Under a packing robot's wrist hangs a vacuum gripper, built as a long frame. This piece joins the frame's two side plates to the mounting above and carries the air valve.

Datum: wrist axis and the piece's top face.

- Above: two bars, 25 mm wide and 184 mm long, at x = ±130, each with M6 threads 10 mm deep at y = 0 and ±72.
- Side plates: inner faces at y = ±92. Each has holes for M5 screws at x = ±28, ±84 and ±142, 6 mm below the datum.
- Valve: 110 by 44 mm in plan, hung underneath around x = 0, y = 52, by two M5 screws at x = ±35.
- An 8 mm hose and a 6 mm cable come down the axis side by side and twist as the wrist turns.
- Load: 400 N downward, shared by both side plates.
- Every gram counts against the robot's payload. Hands touch the edges at service.
- Needed: 200 a year.

Screws enter this piece from the sides, so its thickness comes from their threads. A 12 mm plate leaves 3.5 mm above and below an M5. The load is small by comparison: 400 N over twelve edge screws is 33 N each.

It is laser-cut from 6061 plate, 306 by 184 mm, then drilled in a jig and anodised. The length covers the outer screws at x = ±142 with 11 mm to spare.

A 30 mm hole in the middle passes hose and cable, which together are 14 mm wide, with room to twist. Two windows of 48 by 130 mm save about 0.4 kg. They start at x = ±60, so the land between them carries the 110 mm valve, whose screws thread into the plate. At the sides 27 mm of plate remains, enough for the 12 mm deep edge threads. Both faces have 0.4 mm chamfers for the mechanic's hands.

The model, in FreeCAD:

```python
"""Comb deck. The origin is on the wrist axis in the underside, 12 mm below the brief's datum; z points up."""

import FreeCAD as App
import Part
from FreeCAD import Vector

PITCH = {3: 0.5, 4: 0.7, 5: 0.8, 6: 1, 8: 1.25, 10: 1.5, 12: 1.75}  # ISO 261, coarse
CLEARANCE = {3: 3.4, 4: 4.5, 5: 5.5, 6: 6.6, 8: 9, 12: 13.5}  # ISO 273, medium


def drilled(spots, d, depth):
    """Holes that go up through the plate."""
    return [Part.makeCylinder(d / 2, depth + 2, Vector(x, y, -1)) for x, y in spots]


def tapped(spots, out, m, depth):
    """Blind threads, with the drill's full diameter three pitches deeper and its point below that."""
    core = (m - PITCH[m]) / 2
    end = depth + 3 * PITCH[m]
    way = out * -1
    tools = []
    for spot in spots:
        thread = Part.makeCylinder(m / 2, depth + 1, spot + out, way)
        drill = Part.makeCylinder(core, end, spot, way)
        tip = Part.makeCone(core, 0, 0.6 * core, spot + way * end, way)
        tools.append(thread.multiFuse([drill, tip]))
    return tools


def grid(xs, ys):
    return [(x, y) for x in xs for y in ys]


def both(*values):
    return sorted({side * v for v in values for side in (-1, 1)})


EDGE_BREAK = 0.4  # on the cut edges that a hand meets
COMB_WIDTH = 184
SPACER_X, COMB_DECK = 130, (306, 12)  # length or width, and height
VALVE_Y = 52
COMB_DECK_HOLES = {
    "spacers": drilled(grid(both(SPACER_X), both(0, 72)), CLEARANCE[6], COMB_DECK[1]),
    "valve": drilled(grid(both(35), [VALVE_Y]), 5, COMB_DECK[1]),
    **{
        name: tapped(
            [Vector(x, side * COMB_WIDTH / 2, COMB_DECK[1] / 2) for x in both(28, 84, 142)],
            Vector(0, side, 0), 5, 12,
        )
        for name, side in (("near edge", -1), ("far edge", 1))
    },
}


def rounded_plate(length, width, height, radius, x=0):
    """A plate with rounded corners, centred on (x, 0)."""
    plate = Part.makeBox(length, width, height, Vector(x - length / 2, -width / 2, 0))
    corners = [e for e in plate.Edges if abs(e.CenterOfMass.z - height / 2) < 0.01]
    return plate.makeFillet(radius, corners)


def comb_plate_blank(length, height):
    """The plate's outline, with a way for hose and cable, and two windows that save weight"""
    blank = rounded_plate(length, COMB_WIDTH, height, 2)
    way = Part.makeCylinder(30 / 2, height)
    windows = [rounded_plate(48, 130, height, 14, x) for x in both(84)]
    return blank.cut([way, *windows])


def make_comb_deck():
    length, height = COMB_DECK
    deck = comb_plate_blank(length, height)
    rims = [e for e in deck.Edges if abs(e.CenterOfMass.z - height / 2) > height / 4]
    deck = deck.makeChamfer(EDGE_BREAK, rims)
    return deck.cut([tool for tools in COMB_DECK_HOLES.values() for tool in tools])


result = make_comb_deck()
Part.show(result)
```
